Needed: the outer skin of a gym machine's seat, 150 a year.

Datum: the centre of the padded core that it covers; x across.
- Core: foam on plywood, 354 mm wide at the rear, 348 mm at the front, 288 mm long and 63 mm thick. Corners are 59 mm, the top edge 35 mm and the bottom edge 12 mm in radius.
- The plywood's back has a recess along its edge, 24 mm wide and 1 mm deep, for the skin's edge.
- A flat backing sheet later covers the back from 12 mm inside the core's outline.
- Bare thighs rub on it, and it gets sweat and disinfectant daily.
- No seam where the user's weight rests: the core's top is flat out to about x = ±140.
- It must be replaceable in a workshop.

Sweat and disinfectant call for a closed surface, so I choose vinyl artificial leather, 1 mm thick.

One flat sheet would crease at the corners of a core this deep, so the cover is sewn from three panels: a middle one and two sides. The seams run from front to back at x = ±150. That is just outside the flat top, on the shoulder of the cushion. They show as low beads, 1 mm proud.

The skin goes down the sides, round the bottom edge and 23 mm in over the back. There it lies in the recess, flush with the plywood and 1 mm short of the step, and is stapled. The backing sheet overlaps its raw edge by 11 mm. To replace the cover, a workshop takes off the sheet and pulls the staples.

CAD program (FreeCAD, mm):

```python
"""Seat cover. The origin is the middle of the core's back, 31.5 mm below the core's centre; y points to the front, z up."""

import FreeCAD as App
import Part
from FreeCAD import Vector

SIDES = (1, -1)
SEAT_PAD = (356, 350, 290, 64, 60, 36)
SEAM, WELT, WELT_R = 25, 1, 3.5
VINYL = 1
WRAP = 24
BOARD_EDGE = 12


def pad_block(pad, inset, z, height):
    start, end, length, _, corner, _ = pad
    r = max(corner - inset, 5)
    x0, x1, y = start / 2 - inset, end / 2 - inset, length / 2 - inset
    outline = Part.makePolygon(
        [
            Vector(x0, -y, z),
            Vector(x1, y, z),
            Vector(-x1, y, z),
            Vector(-x0, -y, z),
            Vector(x0, -y, z),
        ]
    )
    block = Part.Face(outline).extrude(Vector(0, 0, height))
    uprights = [
        e for e in block.Edges if abs(e.Vertexes[0].Z - e.Vertexes[-1].Z) > height / 2
    ]
    return block.makeFillet(r, uprights)


def edges_at(shape, z):
    return [e for e in shape.Edges if all(abs(v.Z - z) < 1e-5 for v in e.Vertexes)]


def cushion(pad, inset):
    body = pad_block(pad, inset, inset, pad[3] - 2 * inset)
    body = body.makeFillet(pad[5] - inset, edges_at(body, pad[3] - inset))
    return body.makeFillet(BOARD_EDGE + VINYL - inset, edges_at(body, inset))


def seamed(pad, inset):
    """The cushion with its two seams, as low beads."""
    body = cushion(pad, inset)
    core = cushion(pad, WELT_R - WELT)
    for s in SIDES:
        x = s * (pad[1] / 2 - SEAM)
        plane = Part.Face(
            Part.makePolygon(
                [
                    Vector(x, -400, -400),
                    Vector(x, 400, -400),
                    Vector(x, 400, 400),
                    Vector(x, -400, 400),
                    Vector(x, -400, -400),
                ]
            )
        )
        ring = core.common(plane)
        edges = [e for e in ring.Edges if e.CenterOfMass.z > BOARD_EDGE + VINYL]
        # from the back over the top to the front
        seam = Part.Wire(sorted(edges, key=lambda e: e.CenterOfMass.y))
        # the seam starts straight up from the board edge
        start = seam.OrderedVertexes[0].Point
        circle = Part.makeCircle(WELT_R - inset, start, Vector(0, 0, 1))
        # the circle opens towards the middle of the pad, inside the cushion
        circle.rotate(start, Vector(0, 0, 1), 90 + 90 * s)
        bead = seam.makePipeShell([Part.Wire(circle)], True, False)
        body = body.fuse(bead)
    return body


pad = SEAT_PAD

opening = pad_block(pad, WRAP, 0, VINYL)

result = seamed(pad, 0).cut(seamed(pad, VINYL)).cut(opening)
Part.show(result)
```
